- Toe cap of a toy robot's foot, hinged at the ankle and turned by hand through at least 90°.
- Datum: the hinge axis, midway across the ankle. The floor is 7.0 mm below.
- The ankle is 12.6 mm wide and reaches about 6.8 mm forward. Each side has a 2.31 mm hole, 1.3 mm deep, that should hold the toe by friction.
- Slots 2.31 mm wide lead up to the holes from below: 1.3 mm deep on one side, 0.75 mm on the other, where the step retains the toe.
- A foot plate ends 9.95 mm forward of the axis and fills the space under the ankle. It is pulled off before the toe is pushed on or turned.
- The toe must not bear on the floor when the robot stands.
- Two a robot, 400,000 a year, pushed on by a child.

The toe needs springy arms and a light nose, so it is a thin ABS shell. Two arms, 1.4 mm thick at the pins and 4.15 mm wide, stand 12.9 mm apart and leave 0.15 mm on each side of the ankle. At their roots, where the nose begins to taper, they keep 1.4 mm only along the lower edge and thin to about 0.3 mm at the upper one.

Each has a 2.4 mm pin, 1.2 mm long, which the 2.31 mm hole grips. With the toe pushed aside until one arm meets the ankle, the other pin still reaches 1.2 − 0.3 = 0.9 mm into the 0.75 mm slot, so the arms need to spring only 0.15 mm. Once it is centred, the pin sits 1.2 − 0.15 − 0.75 = 0.3 mm behind the step.

The underside stays 0.2 mm off the floor. The lower rear edge begins about 10.9 mm forward, clear of the foot plate, and the upper one at 7.3 mm, clear of the ankle.

The mould's parting follows the lower edge up to the pins, and its core fills the shell.

The part in FreeCAD (millimetres):

```python
"""Toe."""

import math
import FreeCAD as App
import Part
from FreeCAD import Vector

LEAD = 0.3  # lead-in chamfer
ROOT = 0.5  # a feature or a cut starts this far inside its neighbour
FAR = 30  # a cut that runs out of the piece ends here
TOE_PIN_D = 2.4
TOE_PIN_L = 1.2
TOE_TIERS = [(-6.8, 8, -11, 4.3, -20.4), (-3.4, 7.9, -10.8, 4.2, -20.1), (-2.8, 7.88, -9.6, 3.6, -18.7), (-2.1, 7.87, -8.8, 3.5, -18.2), (2.1, 7.8, -5, 3.7, -13.8), (4.4, 4.4, -4.6, 2.8, -10.2)]  # z; half width back to y; half width at the nose, its y
TOE_WALL, TOE_GAP, TOE_ARM_R, TOE_REAR, TOE_SKIRT = 1.4, 6.45, 2.1, -7.3, (-11, -10.2)
TOE_NOTCH_L, TOE_NOTCH_W = 1, 2.2


def both_sides(half):
    """A half outline at +x and its mirror image."""
    return half + [(-p[0], *p[1:]) for p in reversed(half) if p[0]]


def section(points, z=0, inset=0):
    """The outline as a wire at height z, moved inward by inset, with its corners rounded."""
    spots = [Vector(p[0], p[1], z) for p in points]
    ways = [(b - a).normalize() for a, b in zip(spots, spots[1:] + spots[:1])]
    hand = math.copysign(1, sum(a.cross(b).z for a, b in zip(spots, spots[1:] + spots[:1])))
    arcs = []
    for k, point in enumerate(points):
        come, go = ways[k - 1], ways[k]
        corner = spots[k] + Vector(0, 0, hand).cross(come + go) * (inset / (1 + come.dot(go)))
        turn = math.atan2(come.cross(go).z, come.dot(go))
        if point[2:] and point[2] and abs(turn) > 1e-3:
            radius = max(point[2] - inset * math.copysign(1, hand * turn), 0.15)
            run = radius * math.tan(abs(turn) / 2)
            middle = corner + (go - come).normalize() * (radius / math.cos(turn / 2) - radius)
            arcs.append((corner - come * run, middle, corner + go * run))
        else:
            arcs.append((corner, corner, corner))
    edges = []
    for (start, middle, end), (onward, _, _) in zip(arcs, arcs[1:] + arcs[:1]):
        if (end - start).Length > 1e-6:
            edges.append(Part.Arc(start, middle, end).toShape())
        if (onward - end).Length > 1e-6:
            edges.append(Part.LineSegment(end, onward).toShape())
    return Part.Wire(edges)


def across(points, x0, x1):
    """A side outline (y, z), extruded along x."""
    face = Part.Face(section(points, x0))
    face.Placement = App.Placement(Vector(0, 0, 0), App.Rotation(Vector(1, 1, 1), 120))
    return face.extrude(Vector(x1 - x0, 0, 0))


def toe_body(wall=0):
    """A ruled loft through the tiers."""
    tiers = []
    for z, half, waist, front, nose in TOE_TIERS:
        plan = both_sides([(half, 4), (half, waist, 10), (front, nose, front + 0.8)])
        tiers.append(section(plan, z - wall * (1 if z > 0 else 0.5), wall))
    return Part.makeLoft(tiers, True, True)


low, r = TOE_TIERS[0][0], TOE_ARM_R - 0.05
skirt = [(-FAR, low - 1), (TOE_SKIRT[0], low - 1), (TOE_SKIRT[1], -TOE_ARM_R, 0.5)]
arms = [(TOE_ARM_R, -TOE_ARM_R, r), (TOE_ARM_R, r, r), (TOE_REAR + 0.4, r), (TOE_REAR, -low), (-FAR, -low)]

toe = toe_body().cut(toe_body(TOE_WALL))
toe = toe.common(across(skirt + arms, -FAR, FAR))
toe = toe.cut(Part.makeBox(2 * TOE_GAP, FAR - TOE_REAR, FAR - low, Vector(-TOE_GAP, TOE_REAR, low)))

# notch with a round end
notch_y = TOE_REAR - TOE_NOTCH_L
toe = toe.cut(Part.makeBox(TOE_NOTCH_W, TOE_NOTCH_L + ROOT, FAR - r, Vector(-TOE_NOTCH_W / 2, notch_y, r)))
toe = toe.cut(Part.makeCylinder(TOE_NOTCH_W / 2, FAR - r, Vector(0, notch_y, r)))

# round pegs with chamfered tips
for way in (1, -1):
    inward = Vector(-way, 0, 0)
    shank = TOE_PIN_L + ROOT - LEAD
    peg = Part.makeCylinder(TOE_PIN_D / 2, shank, Vector(way * (TOE_GAP + ROOT), 0, 0), inward)
    tip = Part.makeCone(TOE_PIN_D / 2, TOE_PIN_D / 2 - LEAD, LEAD, Vector(way * (TOE_GAP - TOE_PIN_L + LEAD), 0, 0), inward)
    toe = toe.fuse(peg.fuse(tip))

result = toe.removeSplitter()
Part.show(result)
```
